This is the front plate of a pneumatic rotary drive, and it closes one end of the air chamber; 4,000 are needed a year. Measure from the shaft axis and the rear joint plane, forward. A housing skirt of 62.96 mm enters 4 mm. Its end bears on the plate with the screws' full 15 kN, and an O-ring round it, 1.7 mm deep, seals on the recess wall. Beyond the skirt the chamber, 57 mm across with 6 mm corners, ends at 10 mm. A 15 mm shaft passes through in a 24 x 5 mm bearing, fitted from the front, with its front face at 18.5 mm. Four M4 screws on a 70 mm circle reach 10.5 mm deep, a 4 mm dowel sits at x 36, y 0, and two 4 mm pins stand in the chamber floor at x ±5.5, y 19. The machine needs a 30 f8 spigot, 4 mm high, four M6 threads on a 65 mm square, and two M6 threads 40 mm apart on each side. Air reaches 10 bar, and the shaft carries 120 N sideways, 38 mm forward.

The plate has to be a chamber end, a bearing seat and a mounting face at once, all true to one axis. I mill an 83 mm square of 6061-T6, turn both faces, drill it and anodise it.

Thickness is 14.5 mm: 10 mm of chamber and a 4.5 mm floor. It also leaves 4.25 mm on each side of the M6 side threads. The bearing sits 4 mm deep in the spigot and 1 mm in the plate, which saves depth; the spigot's wall round it is 3 mm.

The bearing's shoulder is relieved to 21.5 mm, so it touches only the outer ring. The recess for the skirt is 63 mm, with a slim lead-in at its mouth.

The two chamber pins are pressed 2.8 mm into the floor. Their flat-bottomed holes are 3.3 mm deep and leave 1.2 mm of metal. That metal is thin, so they must not break through.

CAD program (FreeCAD, mm):

```python
"""Flange. z = 0 is the rear joint plane, and forward is -z."""

import math
import FreeCAD as App
import Part
from FreeCAD import Vector

TAP_DRILL = {4: 3.3, 5: 4.2, 6: 5.0, 10: 9.0}
DRILL_POINT = 140
EDGE, LEAD_IN = 0.5, 0.3  # chamfers on outer edges, and at the mouths of seats
TIGHT = 0.02
FLANGE_W, FLANGE_T, FLANGE_CORNER_D = 83, 14.5, 106.5
MOUNT_M, MOUNT_PITCH, MOUNT_SINK = 6, 65, 6.8
SIDE_PITCH, SIDE_THREAD, SIDE_DRILLED = 40, 10, 12.5
SPIGOT_D, SPIGOT_H = 29.96, 4  # centring spigot 30 f8
CHAMBER_D = 57
CHAMBER_CORNER = 6
FLANGE_DEPTH = 10
PASSAGE_D = 15.5  # round the shaft in both floors
SKIRT_D = 63
SKIRT_L = FLANGE_DEPTH - CHAMBER_CORNER
RECESS_LEAD = 0.35
RECESS_LEAD_L = 0.9
BEARING_OD = 24
BEARING_W = 5
SEAT_D = BEARING_OD - 0.01  # M7
RELIEF_D, RELIEF_H = 21.5, 0.5  # the shoulder touches the outer ring only
BOLT_M = 4
BOLT_CIRCLE = 70
DOWEL_D, DOWEL_L, DOWEL_R, DOWEL_DRILL, DOWEL_DRILLED = 4, 10, 36, 3.8, 6.5  # one dowel clocks the housing
SHOULDER_Z = -FLANGE_T - SPIGOT_H
DIVIDER_PIN_D = 4
DIVIDER_PIN_PITCH = 11
DIVIDER_PIN_Y = 19
DIVIDER_PIN_SEAT, DIVIDER_PIN_DRILLED = 2.8, 3.3  # the hardened pins are pressed into the chamber floor; depths of the press seat and of the whole hole

ORIGIN = Vector(0, 0, 0)
X_AXIS, Y_AXIS, Z_AXIS = Vector(1, 0, 0), Vector(0, 1, 0), Vector(0, 0, 1)


def polar(radius, angle):
    return radius * math.cos(math.radians(angle)), radius * math.sin(math.radians(angle))


def point_length(d, angle=DRILL_POINT):
    return d / 2 / math.tan(math.radians(angle / 2))


def hole_tool(*steps, sink, pointed=True):
    """The room of a stepped hole below z = 0. steps: (diameter, depth) from the mouth down; sink: diameter of its 90 degree chamfer."""
    mouth = steps[0][0]
    outline = [(0, 0), (sink / 2, 0), (mouth / 2, (mouth - sink) / 2)]
    for (d, depth), (next_d, _) in zip(steps, [*steps[1:], (0, 0)]):
        drop = point_length(d - next_d) if pointed and (d, depth) == steps[-1] else 0
        outline += [(d / 2, -depth), (next_d / 2, -depth - drop)]
    outline.append(outline[0])
    profile = Part.makePolygon([Vector(x, 0, z) for x, z in outline])
    return Part.Face(profile).revolve(ORIGIN, Z_AXIS, 360)


def bearing_seat():
    return hole_tool((SEAT_D, BEARING_W), (RELIEF_D, BEARING_W + RELIEF_H), sink=SEAT_D + 2 * LEAD_IN, pointed=False)


def chamber_room():
    """The part of the chamber in the flange, with the recess for the housing's skirt."""
    corner_x = CHAMBER_D / 2 - CHAMBER_CORNER
    diagonal = CHAMBER_CORNER * math.cos(math.radians(45))
    start = Vector(corner_x, 0, -FLANGE_DEPTH)
    end = Vector(CHAMBER_D / 2, 0, -SKIRT_L)
    corner = Part.Arc(start, Vector(corner_x + diagonal, 0, -SKIRT_L - diagonal), end).toShape()
    rest = Part.makePolygon([
        end,
        Vector(SKIRT_D / 2, 0, -SKIRT_L),
        Vector(SKIRT_D / 2, 0, -RECESS_LEAD_L),
        Vector(SKIRT_D / 2 + RECESS_LEAD, 0, 0),
        ORIGIN,
        Vector(0, 0, -FLANGE_DEPTH),
        start,
    ])
    return Part.Face(Part.Wire([corner] + rest.Edges)).revolve(ORIGIN, Z_AXIS, 360)


BOLTS = [polar(BOLT_CIRCLE / 2, 45 + 90 * k) for k in range(4)]
DOWEL = (DOWEL_R, 0)
DIVIDER_PINS = [(side * DIVIDER_PIN_PITCH / 2, DIVIDER_PIN_Y) for side in (1, -1)]
MOUNTS = [(x * MOUNT_PITCH / 2, y * MOUNT_PITCH / 2) for x, y in ((1, 1), (-1, 1), (-1, -1), (1, -1))]
THROUGH = 2 * FLANGE_T

seat = bearing_seat()
side_hole = hole_tool((MOUNT_M, SIDE_THREAD), (TAP_DRILL[MOUNT_M], SIDE_DRILLED), sink=MOUNT_SINK)
dowel_hole = hole_tool((DOWEL_D - TIGHT, DOWEL_L / 2), (DOWEL_DRILL, DOWEL_DRILLED), sink=DOWEL_D + 2 * LEAD_IN)
pin_hole = hole_tool((DIVIDER_PIN_D - TIGHT, DIVIDER_PIN_SEAT), (DOWEL_DRILL, DIVIDER_PIN_DRILLED), sink=DIVIDER_PIN_D + 2 * LEAD_IN, pointed=False)
passage = hole_tool((PASSAGE_D, THROUGH), sink=PASSAGE_D + 2 * LEAD_IN, pointed=False)
bolt_hole = hole_tool((BOLT_M, THROUGH), sink=BOLT_M + 2 * LEAD_IN, pointed=False)
# the mounting holes are countersunk at both ends
half_mount = hole_tool((MOUNT_M, FLANGE_T / 2), sink=MOUNT_SINK, pointed=False)
mount_hole = half_mount.fuse(half_mount.mirror(Vector(0, 0, -FLANGE_T / 2), Z_AXIS)).removeSplitter()

flange = Part.makeBox(FLANGE_W, FLANGE_W, FLANGE_T, Vector(-FLANGE_W / 2, -FLANGE_W / 2, -FLANGE_T))
flange = flange.common(Part.makeCylinder(FLANGE_CORNER_D / 2, FLANGE_T + 2, Vector(0, 0, -FLANGE_T - 1)))
flange = flange.makeChamfer(EDGE, [e for e in flange.Edges if e.BoundBox.ZLength < 0.01])

spigot = Part.makeCylinder(SPIGOT_D / 2, SPIGOT_H, Vector(0, 0, SHOULDER_Z))
spigot = spigot.makeChamfer(EDGE, [e for e in spigot.Edges if e.BoundBox.ZMax < SHOULDER_Z + 0.01])
flange = flange.fuse(spigot).removeSplitter()

flange = flange.cut(chamber_room())
flange = flange.cut(passage.translated(Vector(0, 0, -FLANGE_DEPTH)))
flange = flange.cut(seat.rotated(ORIGIN, X_AXIS, 180).translated(Vector(0, 0, SHOULDER_Z)))

holes = [mount_hole.translated(Vector(x, y, 0)) for x, y in MOUNTS]
holes += [bolt_hole.translated(Vector(x, y, 0)) for x, y in BOLTS]
holes.append(dowel_hole.translated(Vector(DOWEL[0], DOWEL[1], 0)))
holes += [pin_hole.translated(Vector(x, y, -FLANGE_DEPTH)) for x, y in DIVIDER_PINS]
for side in (1, -1):
    for y in (1, -1):
        mouth = Vector(side * FLANGE_W / 2, y * SIDE_PITCH / 2, -FLANGE_T / 2)
        holes.append(side_hole.rotated(ORIGIN, Y_AXIS, side * 90).translated(mouth))
flange = flange.cut(holes)

result = flange.removeSplitter()
Part.show(result)
```
